On top of each cylinder rod a fork has to swivel about the rod's axis, by up to 23° each way, and the rod's crosshead has to be clamped tight. One part should do both. Nine a year, outdoors.

Datum is the crosshead's upper face. The rod stands up through it with an M33 × 2 thread from 2 to 68 mm; above that is a 28 mm tip with a bleed valve that must stay reachable.

The fork's web is 48 mm thick, within 0.04 mm. It has a flanged bush pressed in from each side: 45 mm bore, flanges 62 mm across and 2 mm thick, within 0.03 mm. The lower flange runs on the crosshead.

The fork may have no more than 0.4 mm of end play and must never bind. Pull on the fork reaches 24.4 kN; push goes into the crosshead. Room round the top is 66 mm across.

The part is a long nut whose outside is the fork's journal. Its lower end clamps the crosshead, and a flange above holds the fork down, so tightening it never squeezes the fork.

The grip under the flange sets the play. Web and two flanges make 52.0 mm; I make the grip 52.2 mm within 0.04 mm. At worst the play is 0.2 − 0.04 − 0.04 − 0.06 = 0.06 mm, and at most 0.34 mm if every part errs the other way, inside the limit.

The journal is 44.94 mm, which leaves room for nickel plating. Its wall over the M33 thread is 6 mm, and the 24.4 kN pull puts at most about 33 MPa in it. The flange is 62 mm across, to cover the bush's, and 6 mm thick.

It is turned from 42CrMo4 with journal and thread in one chucking, so they run true. A 41 mm hexagon, 10 mm high, is milled on top, and the rod's tip stands out of it.

CAD program (FreeCAD, mm):

```python
"""Sleeve nut. Clamps the crosshead on the piston rod; the yoke swivels on it."""

import math
import FreeCAD as App
import Part
from FreeCAD import Vector

M33F = (33, 2, 31)  # d, pitch, core


def step(d, z0, z1):
    """A round step on the z axis."""
    return Part.makeCylinder(d / 2, z1 - z0, Vector(0, 0, z0))


def hexagon(flats, z0, z1):
    r = flats / math.sqrt(3)
    points = [Vector(r * math.cos(math.radians(60 * k)), r * math.sin(math.radians(60 * k)), z0) for k in range(6)]
    face = Part.Face(Part.makePolygon(points + points[:1]))
    return face.extrude(Vector(0, 0, z1 - z0))


def rims(part, *circles):
    """The round edges at (diameter, z)."""
    edges = [e for e in part.Edges if isinstance(e.Curve, Part.Circle)]
    return [e for e in edges if any(abs(e.Curve.Radius - d / 2) < 0.005 and (e.Curve.Center - Vector(0, 0, z)).Length < 0.005 for d, z in circles)]


PIVOT_PLAY = 0.06  # of the journal in the fork's bushes, on diameter; plating leaves 0.03
FLANGE = 2
SWIVEL_BUSH, SWIVEL_WEB, SWIVEL_PLAY = (45, 50, 24, 62), 48, 0.2  # the end play is more than web, flanges and sleeve nut can take up together
NUT_GRIP = SWIVEL_WEB + 2 * FLANGE + SWIVEL_PLAY
NUT_FLANGE, NUT_HEX, NUT_HEX_H = 6, 41, 10
NUT_HEX_AT = (NUT_GRIP + NUT_FLANGE, NUT_GRIP + NUT_FLANGE + NUT_HEX_H)


def sleeve_nut_blank():
    part = step(SWIVEL_BUSH[0] - PIVOT_PLAY, 0, NUT_GRIP)
    part = part.fuse(step(SWIVEL_BUSH[3], NUT_GRIP, NUT_HEX_AT[0])).removeSplitter()
    return part.makeChamfer(1, rims(part, (SWIVEL_BUSH[0] - PIVOT_PLAY, 0), (SWIVEL_BUSH[3], NUT_HEX_AT[0])))


part = sleeve_nut_blank()
part = part.fuse(hexagon(NUT_HEX, *NUT_HEX_AT))
part = part.cut(step(M33F[0], -1, NUT_HEX_AT[1] + 1))

result = part.removeSplitter()
Part.show(result)
```
